Customers replace the side brushes of their floor robot with a screwdriver, and this is the body of such a brush. It holds eight bought nylon tufts, 70 mm long and 2.5 mm thick, each with a fused bead of 3.3 x 1.2 mm at its root, whose tips must sweep a radius of 79 mm on the floor. The spindle above ends in a shoulder 15.5 mm over the floor, with a 5 mm square that reaches down to 9.1 mm and takes a 2.6 x 8 mm tapping screw with a 4.9 mm head. The well round it is 46.5 mm wide, the brush turns at 115 rpm with 5 mN m, and 400,000 are made a year.

A tuft of 70 mm that reaches 79 mm has its root at a radius of 9 mm. I mould the hub in ABS over the eight fused beads: they lock behind the plastic, so the tufts need no glue or staples. Each root lies in a boss 5 mm wide and slopes down by 11 degrees, which brings the bristles to the floor at about 50 mm from the axis.

The body is a cup of 30 mm with walls of 1.6 mm. Every second tuft runs on through a sleeve to a radius of 21 mm, which leaves over 2 mm to the well.

A square socket of 5.2 mm takes the torque and lets the customer push the brush on by hand. Its boss meets the spindle's shoulder at 15.5 mm. The screw sits on a floor of 1.6 mm, which leaves 6.3 mm of it in the spindle, and its head lies 1.8 mm above the hub's lowest face, safe from scraping.

CAD program (CadQuery, mm):

```python
"""Brush hub."""

import math
import cadquery as cq

THIN = 1.6  # walls and floors
FINE_DRAFT = 0.6  # bosses, ribs and deep bores
PLAY = 0.2  # of the socket over the spindle's square, across the flats
LEAD_IN = 0.3
SCREW_HEAD = 4.9
HOLE = 2.9
BRUSH_D, BRUSH_FACE_D, DISH_D, EYE_D = 30, 27, 18, 9.6
BRUSH_Z, BRUSH_SEAT_Z, BRUSH_TOP = 3.5, 7.4, 15
TUFTS = 8
TUFT_D, TUFT_ROOT, TUFT_Z, DROOP = 2.5, 9, 7, 11  # height and slope at the hub's rim
TUFT_BEAD, TUFT_BOSS = (3.3, 1.2), 5  # the filaments are fused to a bead, which the hub is moulded round
SOCKET_D, SOCKET_R = 4.4, 21
SQUARE = 5
SPINDLE_Z = BRUSH_SEAT_Z + THIN


def lean(height, angle):
    return abs(height) * math.tan(math.radians(angle))


def turned(profile):
    """Revolves a profile of (radius, z) about the Z axis."""
    return cq.Workplane("XZ").polyline(profile).close().revolve(360, (0, 0, 0), (0, 1, 0))


def post(d, z0, z1, draft=FINE_DRAFT):
    """A round boss that is d across at z0 and narrows toward z1."""
    return turned([(0, z0), (d / 2, z0), (d / 2 - lean(z1 - z0, draft), z1), (0, z1)])


def bore(d, z0, z1):
    """A hole formed by a core pin, with its lead-in at z0."""
    mouth = z0 + math.copysign(LEAD_IN, z1 - z0)
    return turned([(0, z0), (d / 2 + LEAD_IN, z0), (d / 2, mouth), (d / 2, z1), (0, z1)])


def tuft_z(radius):
    return TUFT_Z - (radius - BRUSH_D / 2) * math.tan(math.radians(DROOP))


def around(shape, k):
    """The shape turned to the place of tuft k."""
    return shape.rotate((0, 0, 0), (0, 0, 1), 360 * k / TUFTS)


root_at = (TUFT_ROOT, 0, tuft_z(TUFT_ROOT))
along = (math.cos(math.radians(DROOP)), 0, -math.sin(math.radians(DROOP)))


def tuft_root():
    """The bound end of a tuft with its bead."""
    bead, bound = TUFT_BEAD[0] / 2, SOCKET_R - TUFT_ROOT + 1.4
    return (
        cq.Workplane(cq.Plane(root_at, along, (0, -1, 0)))
        .moveTo(0, 0)
        .lineTo(0, bead - 0.5)
        .radiusArc((0.5, bead), 0.5)
        .lineTo(TUFT_BEAD[1], bead)
        .lineTo(TUFT_BEAD[1], TUFT_D / 2)
        .lineTo(bound, TUFT_D / 2)
        .lineTo(bound, 0)
        .close()
        .revolve(360, (0, 0, 0), (1, 0, 0))
    )


rim, dish, floor = BRUSH_D / 2, DISH_D / 2, BRUSH_Z + THIN

socket = (
    cq.Workplane(cq.Plane(root_at, (0, 1, 0), along))
    .circle(SOCKET_D / 2)
    .extrude(SOCKET_R - TUFT_ROOT + 1)
    .intersect(turned([(rim - 1, BRUSH_Z), (SOCKET_R - 0.3, BRUSH_Z), (SOCKET_R, tuft_z(SOCKET_R)), (SOCKET_R - 0.3, BRUSH_TOP), (rim - 1, BRUSH_TOP)]))
)

underside = [(0, BRUSH_SEAT_Z), (SCREW_HEAD / 2 + 0.3, BRUSH_SEAT_Z), (SCREW_HEAD / 2 + 0.4, BRUSH_SEAT_Z - 2), (EYE_D / 2 - 0.2, BRUSH_SEAT_Z - 2), (EYE_D / 2, BRUSH_SEAT_Z), (EYE_D / 2 + 1, BRUSH_SEAT_Z), (dish, BRUSH_Z), (BRUSH_FACE_D / 2, BRUSH_Z)]
inside = [(rim - 0.2 - THIN, BRUSH_TOP), (rim - 0.4 - THIN, floor + 1), (rim - 1 - THIN, floor), (dish + 0.7, floor), (EYE_D / 2 + 1.7, SPINDLE_Z), (0, SPINDLE_Z)]
hub = turned([*underside, (rim, TUFT_Z), (rim - 0.2, BRUSH_TOP), *inside])
hub = hub.union(post(SQUARE + 4.4, SPINDLE_Z, BRUSH_TOP + 0.5))

boss_start, boss_end = TUFT_ROOT - 1.1, BRUSH_FACE_D / 2
bosses = (
    cq.Workplane("XY", origin=(0, 0, floor))
    .polarArray((boss_start + boss_end) / 2, 0, 360, TUFTS)
    .rect(boss_end - boss_start, TUFT_BOSS)
    .extrude(tuft_z(TUFT_ROOT) + TUFT_BOSS / 2 - floor, taper=FINE_DRAFT)
)
hub = hub.union(bosses)
for k in range(1, TUFTS, 2):
    hub = hub.union(around(socket, k))

square = (
    cq.Workplane(cq.Plane((0, 0, BRUSH_TOP + 0.5), (1, 0, 0), (0, 0, -1)))
    .placeSketch(cq.Sketch().rect(SQUARE + PLAY, SQUARE + PLAY).vertices().fillet(0.5))
    .extrude(BRUSH_TOP + 0.5 - SPINDLE_Z, taper=FINE_DRAFT)
)
hub = hub.cut(square).cut(bore(HOLE, BRUSH_SEAT_Z, SPINDLE_Z))

root = tuft_root()
for k in range(TUFTS):
    hub = hub.cut(around(root, k))

result = hub
```
